Mounting for a motor and gear pump, about 4 kg together, on the floor of a boat's stern locker.

Datum: the floor, directly below the middle of the motor's mounting pad. The motor's axis is horizontal, 48 mm up, and its can is 70 mm in diameter. The pad under the can is 64 mm long and 42 wide, with its face 8.5 mm above the floor. It has four blind M5 threads, 8 mm deep, at ±24 mm along the axis and ±14 across. Toward the pump the can ends 37 mm from the middle of the pad, at the face of the motor's end shield, which is 76 mm in diameter.

Four M6 bolts hold your part to the floor. Fitters tighten them from above with a socket while the motor is in place, and often drill their holes a little off. Allow for slamming at 5 g, so 200 N in any direction, and for salt damp. 600 a year.

The section is the same all along the motor's axis, so an extrusion gives the shape and a saw gives the length, 73 mm. 6063-T6 extrudes well in thin walls, and black anodising protects it. Walls are 3.5 mm.

A raised floor between two legs carries the pad at 8.5 mm. Its underside is 5 mm up, so the 2.75 mm heads of the M5 button screws clear the locker's floor. Cheeks continue up from the legs and follow the can with 0.5 mm of clearance, so the pad alone locates the motor across its axis. Endways the length of 73 mm leaves 0.5 mm there too: at 74 mm the cheeks would touch the end shield, and a part sawn a little long would push against it.

Flanges reach out to 104 mm overall. Their four slots are 8 mm wide, 58 mm apart along the axis, and open at the edge. The bolts sit about 45 mm from the centre line, outside the 35 mm radius of the can, where a socket can reach them. The slots take up errors in the drilled holes outward from there, and leave an M6 bolt 1 mm inward and along the axis. At 6.6 mm wide they would leave it only 0.3 mm, less than a hand-drilled hole strays. A 25 mm washer under each bolt's head bridges the slot. It is too wide to come down past the can, so it is slid in from the side before its bolt.

The part in build123d (millimetres):

```python
"""Pump foot."""

from collections import namedtuple
from math import radians, tan
from build123d import *

Z = Vector(0, 0, 1)
DRILL_POINT, SEAL_LEAD = 140, 20  # degrees: the full angle of a drill's point, and the slope of a seal's lead-in cone, which this part doesn't have
Step = namedtuple("Step", "kind d depth pitch start", defaults=[0, 0])
Holes = namedtuple("Holes", "name mouths along steps")


def drilled(d, depth):
    return [Step("drill", d, depth)]


def corners(a, b):
    return [(i * a, j * b) for i in (-1, 1) for j in (-1, 1)]


PUMP_AT = Vector(-9, 400, 48)
CAN_D = 70
CRADLE_L = 73  # ends 0.5 short of the motor's end shield
CRADLE_W = 104
CRADLE_T = 3.5
CRADLE_TOP = 35
LEG_AT = 28
PAD_Z = 8.5
CRADLE_PLAY = 0.5
CRADLE_SCREWS = corners(24, 14)
SLOT_W, SLOT_PITCH = 8, (58, 90)  # four M6 bolts with 1 mm for holes drilled off, under 25 mm washers, clear of the motor for a socket
CRADLE_HOLES = [Holes("motor screws", [(x, y, PAD_Z - CRADLE_T) for x, y in CRADLE_SCREWS], Z, drilled(5.5, CRADLE_T + 1))]


def hole_section(steps):
    """The half section of a stepped hole that runs along Z from z = 0."""
    with BuildSketch(Plane.XZ) as section:
        for kind, d, depth, _, start in steps:
            point = d / 2 / tan(radians(DRILL_POINT / 2)) if kind == "drill" else 0
            mouth, rim = start if kind == "groove" else -0.5, start if kind in ("sink", "lead") else depth
            throat = d / 2 - (depth - rim) * (tan(radians(SEAL_LEAD)) if kind == "lead" else 1)
            Polygon((0, mouth), (d / 2, mouth), (d / 2, rim), *[(throat, depth)] * (0.01 < throat < d / 2), (0, depth + point), align=None)
    return section.sketch


def cut_holes(table):
    for holes in table:
        section = hole_section(holes.steps)
        for mouth in holes.mouths:
            revolve(Plane(mouth, z_dir=holes.along) * section, Axis(mouth, holes.along), mode=Mode.SUBTRACT)


def cradle_outline():
    """Two legs with a cheek and a flange each, and the floor between them that the motor's pad stands on."""
    axis, r, inside = PUMP_AT.Z, CAN_D / 2 + CRADLE_PLAY, LEG_AT - CRADLE_T
    with BuildSketch(Plane.YZ) as outline:
        with Locations((0, axis)):
            Circle(r + CRADLE_T)
        Rectangle(CRADLE_W, 2 * CRADLE_TOP, mode=Mode.INTERSECT)
        Rectangle(2 * inside, 2 * CRADLE_TOP, mode=Mode.SUBTRACT)
        with Locations((0, PAD_Z)):
            Rectangle(2 * inside, CRADLE_T, align=(Align.CENTER, Align.MAX))
        for side in (-1, 1):
            with Locations((side * (LEG_AT - CRADLE_T / 2), 0)):
                Rectangle(CRADLE_T, CRADLE_TOP - 8, align=(Align.CENTER, Align.MIN))
            with Locations((side * (CRADLE_W / 2 + LEG_AT) / 2, 0)):
                Rectangle(CRADLE_W / 2 - LEG_AT, CRADLE_T, align=(Align.CENTER, Align.MIN))
        with Locations((0, axis)):
            Circle(r, mode=Mode.SUBTRACT)
        fillet(outline.vertices(), 0.6)
    return outline.sketch


with BuildPart() as part:
    extrude(cradle_outline(), CRADLE_L / 2, both=True)
    with BuildSketch():
        with Locations(*corners(SLOT_PITCH[0] / 2, SLOT_PITCH[1] / 2 + 5)):
            SlotCenterToCenter(10, SLOT_W, rotation=90)
    extrude(amount=CRADLE_T, mode=Mode.SUBTRACT)
    cut_holes(CRADLE_HOLES)

result = part.part
```
